Positions are x from the cart's middle and height above ground, in mm.

- Carries about 8 kg of switchgear in a welding cart's front cabinet. It is wired on the bench, then slid in from the side.
- Fixed to two posts with M6 threads at x = ±359.4, heights 250 and 590.
- M4 fixings, reached from the front only: mounting rail at height 530, five screws 120 apart about x = 0; controller at x = -252.5 and 12.5, heights 250 and 390; filter at x = 97 and 203, height 380; earth bar at x = 87 and 213, height 320; wire duct at x = ±268, height 440.
- Cables up to 17 mm pass at height 260, x = -295, 40, 85, 130, 175, 225 and 272.
- The earth bar needs bare metal behind it.
- Yearly need: 300.

The plate spans 719 mm between its screws and must stay flat while it is handled fully wired, so I use 3.04 mm sheet and no folds. A flat plate also slides in sideways past the posts. Galvanised DX51D gives the earth bar a bare, conductive seat without masking any paint.

It is laser cut to 752 x 395 mm. All fifteen M4 fixings get rivet nuts in 6 mm countersunk holes: they are set from the front, sit flush and give more thread than the sheet could. Seven 25 mm holes take grommets of 19 mm bore, which pass a 17 mm cable without chafing. They lie in one row, below the rail and beside the controller. The four post holes are 8 mm, so the M6 screws can follow the welded frame.

The part in CadQuery (millimetres):

```python
"""Electrical plate."""

import cadquery as cq

RIVET_NUT = {4: dict(hole=6, head=7)}
WIDTH = 760
POST = 38.1
THIN = 1.52
PLATE = 3.04
POST_X = WIDTH / 2 - THIN - POST / 2
WAY_Z = 260
GLANDS = {16: (40, 85, 130, 272), 25: (175, 225, -295)}  # M16 and M25 x 1.5
BULKHEAD_WAYS = [(x, WAY_Z) for xs in GLANDS.values() for x in xs]
GROMMET = dict(hole=25)
BACKPLATE = dict(half=376, low=215, top=610)
BACKPLATE_SCREW_ZS = (250, 590)
DIN = dict(z=530, pitch=120, screws=5)  # top-hat rail, EN 60715
CONTROLLER = dict(x=-120, z=320, screws=(265, 140))
FILTER = dict(x=150, z=380, screws=(106, 0))
EARTH_BAR = dict(x=150, z=320, screws=(126, 0))
DUCT = dict(x=0, z=440, screws=(536, 0))


def grid(wide, deep):
    """The corners of a hole pattern; one row if it has no depth."""
    return [(x, y) for x in (-wide / 2, wide / 2) for y in sorted({-deep / 2, deep / 2})]


def row(pitch, count):
    return [pitch * (k - (count - 1) / 2) for k in range(count)]


def gear_screws(gear):
    return [(gear["x"] + x, gear["z"] + z) for x, z in grid(*gear["screws"])]


DIN_SCREWS = [(x, DIN["z"]) for x in row(DIN["pitch"], DIN["screws"])]
GEAR_SCREWS = [p for gear in (CONTROLLER, FILTER, EARTH_BAR, DUCT) for p in gear_screws(gear)]
BACKPLATE_SCREWS = [(side * POST_X, z) for side in (-1, 1) for z in BACKPLATE_SCREW_ZS]

plate = (
    cq.Workplane("XZ")
    .moveTo(0, (BACKPLATE["low"] + BACKPLATE["top"]) / 2)
    .rect(2 * BACKPLATE["half"], BACKPLATE["top"] - BACKPLATE["low"])
    .extrude(-PLATE)
    .edges("|Y")
    .fillet(3)
    .faces("<Y")
    .workplane(origin=(0, 0, 0))
    .pushPoints(BULKHEAD_WAYS)
    .hole(GROMMET["hole"])
    .pushPoints(BACKPLATE_SCREWS)
    .hole(8)
    .pushPoints(DIN_SCREWS + GEAR_SCREWS)
    .cskHole(RIVET_NUT[4]["hole"], RIVET_NUT[4]["head"], 90)
)

result = plate
```
